A strapping tool welds plastic strap by shaking one layer on the other. This shaft turns a motor's rotation into that movement. Positions are from its rear end.
- It runs at up to 15,000 rpm in two ball bearings, 10 x 22 x 6 mm, at 0 to 6 and 46 to 52 mm.
- A rod with a needle bearing, 14 mm bore and 12 mm wide, is centred at 26 mm. It goes on from the rear.
- The stroke should be 1 to 2 mm.
- The rod's end and its bearing weigh about 45 g; the slide that the rod shakes weighs about 130 g. The user's hand should feel little of this.
- The motor's 5 mm shaft enters from the rear and ends 15 mm in, with a tang 2.8 mm thick and 7 mm long. Its bearings must carry no side load.
- Nothing else lies within 17 mm of the axis between the bearings.
- 1,000 a year.

I set the throw at 0.8 mm, for a stroke of 1.6 mm. The crank pin is 14 mm across and just covers the 12 mm shaft beside it, so the needle bearing can slide on over the rear part.

That leaves the front for a counterweight, 20 mm across, 12 mm long and 3.5 mm off centre. It weighs 30 g, which gives 104 g mm. The rod's end and half of the slide make 110 g × 0.8 = 88 g mm, and the pin itself about 13. Balancing only half of the slide is a compromise, since the slide moves in one direction only. The counterweight's middle is also 13 mm in front of the rod's, so a rocking couple of about 3 N m remains at 15,000 rpm.

The motor's shaft enters a 5.5 mm bore with 0.25 mm all round. Its tang floats in a 3 mm cross slot, so it passes on torque and hardly any side load.

The shaft is turned in 16MnCr5. The pin is case-hardened as the needles' track, and the pin and both 10 mm seats are ground.

The part in CadQuery (millimetres):

```python
"""Eccentric shaft, with z toward the front; the origin is on its axis, 26 mm from the rear end."""

import cadquery as cq

WELD_SHAFT, TANG = 20, (2.8, 7)  # how far the motor's shaft stands out from the motor's face; the tang at its end: thickness and length
THROW = 0.8
CRANK_PIN_D = 14
BLOCK_T = 11
SHAFT_BEARING = (10, 22, 6)
ECCENTRIC_STEPS = [(10, 6), (12, 13), (CRANK_PIN_D, 14), (12, 13), (10, 6)]
TANG_END = WELD_SHAFT - BLOCK_T + SHAFT_BEARING[2]  # from the eccentric's rear end
ECCENTRIC_BORE, TANG_SLOT = (5.5, TANG_END - TANG[1] + 1), 3  # the tang floats in a greased slot, so the motor's bearings take no side load
COUNTERWEIGHT = (20, 12, 3.5)  # diameter, length and offset: it balances the crank and half of the slide

half = ECCENTRIC_STEPS[2][1] / 2
start = -sum(length for _, length in ECCENTRIC_STEPS) / 2
(journal_d, journal_length), (shaft_d, _) = ECCENTRIC_STEPS[:2]

shaft = (
    cq.Workplane("XY")
    .circle(journal_d / 2)
    .extrude(-start, both=True)
    .faces("<Z or >Z")
    .chamfer(0.4)
)
middle = cq.Workplane("XY").circle(shaft_d / 2).extrude(-start - journal_length, both=True)
crank_pin = cq.Workplane("XY").center(THROW, 0).circle(CRANK_PIN_D / 2).extrude(half, both=True)
counterweight = (
    cq.Workplane("XY", origin=(-COUNTERWEIGHT[2], 0, half))
    .circle(COUNTERWEIGHT[0] / 2)
    .extrude(COUNTERWEIGHT[1])
)

bore = (
    cq.Workplane("XY", origin=(0, 0, start))
    .circle(ECCENTRIC_BORE[0] / 2)
    .extrude(ECCENTRIC_BORE[1])
)
slot = (
    cq.Workplane("YZ", origin=(0, 0, start + (ECCENTRIC_BORE[1] + TANG_END) / 2))
    .slot2D(TANG_END - ECCENTRIC_BORE[1] + TANG_SLOT, TANG_SLOT, 90)
    .extrude(half, both=True)
)

result = shaft.union(middle).union(crank_pin).union(counterweight).cut(bore).cut(slot)
```
